Each hand of a small toy robot is made in two halves that meet at x = 0. This is the back of the hand, with three fingers; the other half carries the thumb. The same piece serves left and right, so 400,000 are needed a year.

The origin is on the wrist's axis at the end of the forearm's cuff, z up into the cuff, x toward the middle finger. The cuff has a floor from z = 0 to 1.4 with a 5.6 mm hole, and a bulkhead at z = 3.9. The forearm is made of two shells, which close round the hand's upper end. The hand must hang in it, turn all round, and squeeze a 4 × 1.5 rubber ring under the bulkhead to 1.2. A 1.7 × 8 tapping screw joins the hand's halves; it reaches 3.5 mm into this one.

Friction at the wrist is up to 35 N mm, and the child turns the hand by its fingers. The 160 g figure may also fall on them, and they should give rather than snap.

Fingers 2.7 mm thick, and 2.6 at the neck below the root, that must survive a fall call for nylon; this is black PA6, injection moulded in one piece with the palm.

The wrist's friction sets the size of that neck. To turn the hand by one fingertip takes 35 / 4.3 = 8.1 N; at the neck, 7.9 mm above, that makes 64 N mm and 37 MPa. Damp PA6 yields at about 45 MPa. A neck of 2.1 mm would see 71 MPa, and the finger would stay bent. The balls at the root and the tip go with the neck and are 3.1 mm across. The thumb has the same form and the same load, so the designer of the other half is asked to give it a 2.6 mm neck too.

The upper end is half of a spigot. A 5.4 mm neck runs in the cuff's hole, and a 7.4 mm flange, 1.3 thick, rests on the floor. That leaves 1.2 mm for the ring, which a 3.8 mm stub keeps centred.

The palm has a radius of 6.2 mm. The fingers stand 58 degrees apart round it, each with two square sections and a knuckle. The grooves between them run along the mould's pull, so they need no slides.

A 1.35 mm pilot, 4.4 deep, takes the screw that joins the halves. A 1.2 mm peg in the spigot keeps the two half flanges level, since a step would rub in the cuff. Two pockets, 3 mm deep, thin the solid palm.

The model, in CadQuery:

```python
"""Hand. The back of the hand with three fingers."""

import math
import cadquery as cq

DRAFT = 1  # degrees, plastics
LEAD_IN = 0.3  # chamfer of pins and spigots, half of it on dowels
SCREWS = {2: (3.8, 1.66, 1.6, 2.3, 4.2, 4.2), 1.7: (3.2, 1.41, 1.35, 1.9, 3.5, 3.8)}
CUFF_FLOOR, WRIST_NECK_D, WRIST_FLANGE = 1.4, 5.4, (7.4, 1.3)
WRIST_STUB = (3.8, 0.8)
DOWEL_D = 1.2
DOWEL_LENGTH = 1.4
PALM_R, PALM_TOP, PALM_BOTTOM = 6.2, -0.2, -6.3
FINGER_SPREAD = 58
FINGER = [(4.6, -6.9), (5.1, -11.6), (4.3, -15.6)]  # radius and z of root, knuckle and tip
FINGER_WIDTH, FINGER_CORE = 2.7, 2.9  # the neck below the root is 0.3 thinner than the core
KNUCKLE = (3, 1.4, 2.2, 0.55)  # length, width, height, offset
PALM_SCREW_Z = -3.3
PALM_POCKET = (3.7, 2, 3.5, 3)  # y, width, height, depth


def finger():
    """A finger on the +x side of the palm: ball root, two phalanges, knuckle and tip, all moulded with the palm."""
    root, knuckle, tip = (cq.Vector(r, 0, z) for r, z in FINGER)
    part = (
        cq.Workplane("XY", origin=(knuckle.x + KNUCKLE[3], 0, knuckle.z))
        .slot2D(*KNUCKLE[:2])
        .extrude(KNUCKLE[2] / 2, both=True)
    )
    for end, gap in ((root, 1), (tip, 0.6)):
        height = abs(knuckle.z - end.z)
        way = (knuckle - end) * (1 / height)  # a step of 1 in height
        core = cq.Workplane("XY", origin=end.toTuple()).circle(FINGER_CORE / 2 - 0.15).val()
        phalanx = (
            cq.Workplane("XY", origin=(end + way * gap).toTuple())
            .rect(FINGER_WIDTH - 2 * 0.7, FINGER_WIDTH - 2 * 0.7)
            .offset2D(0.7)
            .val()
        )
        part = (
            part.union(cq.Solid.extrudeLinear(core, [], knuckle - end))
            .union(cq.Solid.extrudeLinear(phalanx, [], way * (height - gap - 0.3)))
            .union(cq.Workplane("XY", origin=end.toTuple()).sphere(FINGER_CORE / 2 + 0.1))
        )
    return part


FLANGE_TOP = CUFF_FLOOR + WRIST_FLANGE[1]  # the O-ring on top of it presses it on the cuff's floor
WRIST_DOWEL_Z = CUFF_FLOOR - 0.2


def palm_half():
    """The back of the palm, with half of the wrist spigot."""
    y, width, height, depth = PALM_POCKET
    flange, neck, stub, top = WRIST_FLANGE[0] / 2, WRIST_NECK_D / 2, WRIST_STUB[0] / 2, FLANGE_TOP + WRIST_STUB[1]
    half = (
        cq.Workplane("YZ")
        .moveTo(0, PALM_BOTTOM)
        .lineTo(PALM_R - 0.6, PALM_BOTTOM)
        .tangentArcPoint((PALM_R, PALM_BOTTOM + 0.6), relative=False)
        .lineTo(PALM_R, PALM_TOP - 0.1)
        .lineTo(neck, PALM_TOP)
        .lineTo(neck, CUFF_FLOOR)
        .lineTo(flange, CUFF_FLOOR + 0.03)
        .lineTo(flange, FLANGE_TOP - 0.06)
        .lineTo(stub, FLANGE_TOP)
        .lineTo(stub - 0.15, top - 0.06)
        .lineTo(0, top)
        .close()
        .revolve(180, (0, 0, 0), (0, -1, 0))
    )
    pocket = cq.Sketch().rect(width, height).vertices().fillet(0.7)
    for s in (1, -1):
        half = half.cut(
            cq.Workplane("YZ", origin=(0, s * y, PALM_SCREW_Z)).placeSketch(pocket).extrude(depth, taper=DRAFT)
        )
    return half


# The grooves between the fingers run along the mould's pull
groove = PALM_R * math.sin(math.radians(FINGER_SPREAD / 2))
groove_x = math.sqrt(PALM_R**2 - groove**2) - 0.45
hand = palm_half()
for s in (1, -1):
    hand = hand.cut(
        cq.Workplane("XY", origin=(groove_x, s * groove, PALM_BOTTOM - 1))
        .box(PALM_R + 1 - groove_x, 0.7, 1 - PALM_BOTTOM, centered=(False, True, False))
    )

one_finger = finger()
for k in (-1, 0, 1):
    hand = hand.union(one_finger.rotate((0, 0, 0), (0, 0, 1), k * FINGER_SPREAD))

dowel = (
    cq.Workplane("YZ", origin=(0, 0, WRIST_DOWEL_Z))
    .circle(DOWEL_D / 2)
    .extrude(-(DOWEL_LENGTH - 0.2))
    .faces("<X")
    .chamfer(LEAD_IN / 2)
)
screw_hole = cq.Workplane("YZ", origin=(0, 0, PALM_SCREW_Z)).circle(SCREWS[1.7][2] / 2).extrude(4.4)

result = hand.union(dowel).cut(screw_hole)
```
